A start button on a sloping cover needs a surround that guides it, stops it turning and keeps it from falling out. Take the point where the button's axis meets the cover's outer surface as datum.

The cover is 2 mm thick and leans 7.5° from square to the axis. It has a 14.4 mm hole along the axis and a 17.8 mm recess, 0.3 deep, that follows the slope.

The button comes from inside. Its cap is 11.5 mm across and ends 1.3 above the cover, parallel to it. Its 13.6 mm flange has its upper face 3.6 below datum at rest, and travels 0.25 further in. A key 1.2 wide, on the uphill side, reaches 6.6 from the axis and up to 1.6 below datum. Tolerances must never hold the button down. Wet fingers will use it. We need 60,000 a year.

The surround has to meet a sloping cover outside and an upright button inside. I mould it in ABS, parted on the slope of its flange, and glue it into the recess.

The 17.5 mm flange stands 1 mm above the cover, so the cap stays 0.3 proud of it. A 14.1 mm spigot goes through the hole and ends 3.2 below datum. That leaves 0.4 mm above the button's flange, so tolerances can't press the switch, yet the 13.6 mm flange can't pass the bore.

The bore is 11.95 mm at its inner end and narrows slightly outward with the draft, leaving about 0.24 mm round the cap. A slot 1.6 mm wide and 2.4 deep takes the key. Without it the button could turn, and its sloping top would no longer lie parallel to the cover.

Nothing seals the 0.24 mm gap, so water from wet fingers can creep through it to the switch. A tight ring there would drag on the cap and could hold the button down. So I leave the gap open, and ask the button board's designer for a sealed switch, 5 mm high with 0.25 mm of travel as the plain one has, and for lacquer over its solder joints. Water then can't get into the switch or bridge its joints, and the same height keeps the 0.4 mm above the button's flange.

The part in FreeCAD (millimetres):

```python
"""Button bezel.

Z runs outward along the button's axis, X uphill. The datum, where that axis meets the cover's outer surface, lies at (-90.5, 0, 70.49).
"""

from math import radians, tan

import FreeCAD as App
import Part
from FreeCAD import Vector

DRAFT = 0.75
FIELD_Z = 82.4  # height of the cover's sloping outer surface, carried on to x = 0
FIELD_SLOPE = 7.5
BUTTON_X = -90.5
BUTTON_D = 11.5
BEZEL_D = 17.5
BEZEL_H = 1
BEZEL_SINK = 0.3
BEZEL_LOW_Z = 67.3
BUTTON_PLAY = 0.4  # under the bezel, so that no tolerance holds the switch down
BEZEL_HOLE_D = 14.4


def slope(angle):
    return tan(radians(angle))


def pegs(places, d, z0, z1, draft=DRAFT):
    """Round posts, or the pins of holes: d across at z0, narrowing toward z1 (widening, if the draft is negative)."""
    h = abs(z1 - z0)
    axis = Vector(0, 0, z1 - z0)
    if not draft:
        return [Part.makeCylinder(d / 2, h, Vector(x, y, z0), axis) for x, y in places]
    return [Part.makeCone(d / 2, d / 2 - h * slope(draft), h, Vector(x, y, z0), axis) for x, y in places]


FIELD_B = App.Placement(Vector(0, 0, FIELD_Z), App.Rotation(Vector(0, 1, 0), -FIELD_SLOPE))  # the cover's outer surface round the button


def over_field_b(height):
    """All that lies more than this height over the cover's outer surface."""
    return Part.makeBox(100, 60, 20, Vector(-150, -30, height)).transformed(FIELD_B.toMatrix())


def button_key(more, z1):
    z0 = BEZEL_LOW_Z - BUTTON_PLAY - 0.5
    return Part.makeBox(1.8 + 3 * more, 2 * (0.6 + more), z1 - z0, Vector(BUTTON_X + 4.8, -0.6 - more, z0))


at = [(BUTTON_X, 0)]
bezel = pegs(at, BEZEL_D, BEZEL_LOW_Z, 80)[0].common(over_field_b(-BEZEL_SINK))
bezel = bezel.fuse(pegs(at, BEZEL_HOLE_D - 0.3, 72, BEZEL_LOW_Z)[0])
bezel = bezel.cut(over_field_b(BEZEL_H)).removeSplitter()
top = max(bezel.Faces, key=lambda f: f.CenterOfMass.z)
bezel = bezel.makeChamfer(0.4, top.Edges)
bezel = bezel.cut(pegs(at, BUTTON_D + 0.45, BEZEL_LOW_Z, 80, 0.6) + [button_key(0.2, BEZEL_LOW_Z + 2 + BUTTON_PLAY)])

result = bezel.removeSplitter()
Part.show(result)
```
